- Bearing housing for the toothed wheel that measures a log's length, at the end of a sprung arm.
- Datum: the wheel's middle plane, y = 0; the housing lies on the +y side.
- Welded into a 20 mm arm plate that spans y = 30 to 50. The plate's end is free to suit the hub, up to 80 mm in diameter.
- Two sealed bearings 6204 (20 × 47 × 14) start at y = 25 and y = 61.
- Wheel side: a seal 28 × 40 × 7 keeps out bark and water. The wheel's 30 mm rim ends at y = 15.
- Other side: an encoder with a 46.9 mm spigot, 5 mm long, seats at y = 80 and holds the outer bearing. Two M4 screws at ±30 mm.
- Load on the wheel: up to 1.9 kN radially.
- Six a year.

The wheel overhangs its bearings, so the first one carries 1.9 × 68 / 36 = 3.6 kN and the second 1.7 kN. Both need one true bore, and welding would spoil it. So I turn the hub from S355, weld it into the arm, and only then bore the seats and tap the holes.

The 47 mm bore runs straight through from y = 25 to the encoder's end. Both bearings and the encoder's spigot go in from that side, and the first bearing stops on a shoulder. The seal has its own 40 mm seat, 8 mm long, on the wheel's side, and the hub starts 2 mm from the rim.

At 72 mm outside, the wall is 12.5 mm thick. It resists weld shrinkage and has room for the two M4 threads, 12 mm deep.

CAD program (CadQuery, mm):

```python
"""Wheel hub, turned about Z: z here is the brief's y, from the wheel's middle plane."""

import cadquery as cq

WHEEL_BEARING_OUTER, WHEEL_BEARING_Y, WHEEL_HUB_D, WHEEL_HUB_Y = 47, (25, 61), 72, (17, 80)  # 6204-2RS
WHEEL_SEAL_D = 40
ENCODER_SCREWS = 30

near, far = WHEEL_HUB_Y
result = (
    cq.Workplane("XY", origin=(0, 0, near))
    .circle(WHEEL_HUB_D / 2)
    .circle(WHEEL_SEAL_D / 2)
    .extrude(far - near)
    .faces(">Z")
    .workplane()
    .hole(WHEEL_BEARING_OUTER, far - WHEEL_BEARING_Y[0])
    .faces("<Z or >Z")
    .edges(cq.selectors.RadiusNthSelector(-1))
    .chamfer(1)
    .faces("<Z")
    .edges(cq.selectors.RadiusNthSelector(0))
    .chamfer(0.5)
    .faces(">Z")
    .edges(cq.selectors.RadiusNthSelector(0))
    .chamfer(0.5)
    .faces(">Z")
    .workplane()
    .pushPoints([(-ENCODER_SCREWS, 0), (ENCODER_SCREWS, 0)])
    .hole(4, 12)
)
```
